Each microlitre set on a pipette should be felt as a click, and the setting must not creep. A spring does both by pressing on the counter's units ring. Datum: the frame's top face on the ring's axis; z up.
- Ring: a crown of 5.75 mean radius and 1.3 width, its top at z −0.2, with ten V-notches, flanks at 35° to the face. The flanks would meet 0.9 down, but a flat floor ends each notch at 0.8.
- Mounting: on the frame behind x −6.3, under a clamp, with two 1.7 screws at x −7.95, y ±4.85. A 1.5 axle passes at x −8.5. A toe of the clamp reaches down to z 0 between the arms' roots, from x −6.65 to −4.85 and y ±2.8.
- Handle: its wall runs round behind the base at a radius of 8.1 about x −3.8. Two ribs, 2 wide, hang down to z 0.3 at x 0, from y ±7 outwards.
- A 6.6 spindle passes through the middle and must stay clear; above z 1.7 the room belongs to its collar.
- Wanted: about 3 N in all when seated, balanced on both sides of the axis.
- Life: many thousand turns; 50,000 springs a year.

Two arms, one on each side of the spindle, share the force. They reach from the clamp round to noses at ±36° on the far side.

The leaf is 0.3 mm hard 301 stainless strip. An arm that reaches some 11 mm from the clamp and is about 2.5 wide on average has a rate near 2.4 N/mm, so 0.6 mm of preload gives roughly 1.5 N each. On a crest the arm is bent by about 1.2 mm; at its 3.3 mm wide root that is some 650 MPa, which hard strip can bear for long.

Each nose is formed by a 45° bend down and a 90° bend up, both of 1.2 mm inside radius, four thicknesses, and slides over the notches on its rounded outside. The arms' roots are rounded by 0.5 mm. At this volume the leaf is stamped and bent in a progressive die, with holes for screws and axle.

CAD program (FreeCAD, mm):

```python
"""Click spring."""

from math import cos, radians, sin, tan

import FreeCAD as App
import Part
from FreeCAD import Vector

DRAFT = 0.5
HALF_DEPTH = 11.5
FLAT = 4.6                                   # half the front facet, even along the handle
BACK_X, CHEEK = -14.2, (-9, 9)               # the handle's round back, and where it meets the facet
WALL, ROOM_X = 1.8, 9.1                      # wall at the foot, and the room's side opposite the back
SCREW_D = 1.7
RING_PITCH = 6.2
DRUM_H = 2.8
HUNDREDS_Z = 40.1
UNITS_Z = HUNDREDS_Z + 2 * RING_PITCH
AXLE_X = -8.5
AXLE_D = 1.5
FRAME_PLAY = 0.15
CLICK_R, CLICK_ANGLE, CLICK_PRELOAD = 5.75, 36, 0.6
CROWN_H = 0.8
NOTCH_DEEP = 0.9
NOTCH_FLANK = 35
CLICK_Z = UNITS_Z + DRUM_H + CROWN_H + 0.2
LEAF_T, LEAF_BEND_R, LEAF_BEND, TAB_W, TAB_LEAD, TAB_TAIL = 0.3, 1.2, 45, 2.3, 0.3, 0.8
ARM_ROOT, ARM_Y = -6.3, (3.4, 6.7)
CLAMP_SCREWS = ((-7.95, 4.85), (-7.95, -4.85))


def lean(length, angle=DRAFT):
    return length * tan(radians(angle))


def polar(radius, angle, centre=(0, 0)):
    return centre[0] + radius * cos(radians(angle)), centre[1] + radius * sin(radians(angle))


def mirrored(points):
    return [Vector(p.x, -p.y, 0) for p in reversed(points)]


def room(play):
    """The section of the handle's lower room at its foot, less the play."""
    cheek = Vector(CHEEK[0] + WALL / 2, WALL * cos(radians(30)) - CHEEK[1], 0)
    front = [cheek, Vector(-FLAT + WALL / 4, WALL - HALF_DEPTH, 0), Vector(FLAT - WALL / 4, WALL - HALF_DEPTH, 0)]
    back = mirrored(front)
    outline = Part.Wire([
        Part.LineSegment(front[0], front[1]).toShape(),
        Part.LineSegment(front[1], front[2]).toShape(),
        Part.Arc(front[2], Vector(ROOM_X, 0, 0), back[0]).toShape(),
        Part.LineSegment(back[0], back[1]).toShape(),
        Part.LineSegment(back[1], back[2]).toShape(),
        Part.Arc(back[2], Vector(BACK_X + WALL, 0, 0), cheek).toShape(),
    ])
    return Part.Face(outline).makeOffset2D(-play, join=2)


def clamp(front):
    """The counter's outline behind that line, as thick as the leaf, with holes for the two screws."""
    behind = Part.makeBox(-BACK_X, 2 * ARM_Y[1], LEAF_T, Vector(front + BACK_X, -ARM_Y[1], 0))
    screws = [Part.makeCylinder(SCREW_D / 2 + 0.1, LEAF_T, Vector(x, y, 0)) for x, y in CLAMP_SCREWS]
    plate = room(lean(CLICK_Z) + FRAME_PLAY).extrude(Vector(0, 0, LEAF_T))
    return plate.common(behind).cut(screws)


def click_tab():
    """A tab's underside as (along, z) from its nose: where it leaves the arm, its two bends, and its end."""
    outer = LEAF_BEND_R + LEAF_T
    seated = UNITS_Z + DRUM_H + CROWN_H - NOTCH_DEEP + outer / cos(radians(NOTCH_FLANK))
    deep = CLICK_Z - seated + CLICK_PRELOAD + outer / cos(radians(LEAF_BEND))
    knee = -deep / lean(1, LEAF_BEND)
    return (knee - lean(LEAF_BEND_R, LEAF_BEND / 2) - TAB_LEAD, 0), (knee, 0), (0, -deep), polar(lean(outer, LEAF_BEND) + TAB_TAIL, LEAF_BEND, (0, -deep))


def on_tab(along, across):
    return polar(along, CLICK_ANGLE - 90, polar(CLICK_R + across, CLICK_ANGLE))


def leaf(end):
    """The click spring's base and arms."""
    start, front = click_tab()[0][0], ARM_ROOT - 0.5
    outline = [(front - 0.1, ARM_Y[0]), on_tab(start, -TAB_W / 2), on_tab(end, -TAB_W / 2), on_tab(end, TAB_W / 2), on_tab(start - 0.5, TAB_W / 2), (front - 0.1, ARM_Y[1])]
    points = [Vector(x, y, 0) for x, y in outline]
    arm = Part.Face(Part.makePolygon(points + points[:1])).extrude(Vector(0, 0, LEAF_T))
    sheet = clamp(front).multiFuse([arm, arm.mirror(Vector(0, 0, 0), Vector(0, 1, 0))]).removeSplitter()
    roots = [
        edge for edge in sheet.Edges
        if abs(edge.CenterOfMass.x - front) < 0.01 and abs(abs(edge.CenterOfMass.y) - ARM_Y[0]) < 0.1
    ]
    axle = Part.makeCylinder(AXLE_D / 2 + 0.15, LEAF_T, Vector(AXLE_X, 0, 0))
    return sheet.makeFillet(0.5, roots).cut(axle)


# its arms are drawn unbent, so their noses stand in the units ring by the preload
start, knee, nose, end = click_tab()
inner, outer = LEAF_BEND_R, LEAF_BEND_R + LEAF_T
upper_nose = (0, nose[1] + LEAF_T / cos(radians(LEAF_BEND)))
upper_knee = (knee[0] + lean(LEAF_T, LEAF_BEND / 2), LEAF_T)

profile = [start, knee, nose, end, polar(LEAF_T, LEAF_BEND + 90, end), upper_nose, upper_knee, (start[0], LEAF_T), start]
tab = Part.Face(Part.makePolygon([Vector(x, -TAB_W / 2, z) for x, z in profile])).extrude(Vector(0, TAB_W, 0))
for (x, z), radius in ((knee, inner), (nose, outer), (upper_nose, inner), (upper_knee, outer)):
    corner = Vector(x, 0, z)
    bend = min(tab.Edges, key=lambda edge: (edge.CenterOfMass - corner).Length)
    tab = tab.makeFillet(radius, [bend])

nose_x, nose_y = on_tab(0, 0)
tabs = [
    tab.rotated(Vector(0, 0, 0), Vector(0, 0, 1), side * (CLICK_ANGLE - 90)).translated(Vector(nose_x, side * nose_y, 0))
    for side in (1, -1)
]

result = leaf(start[0] + TAB_LEAD / 2).multiFuse(tabs).removeSplitter()
Part.show(result)
```
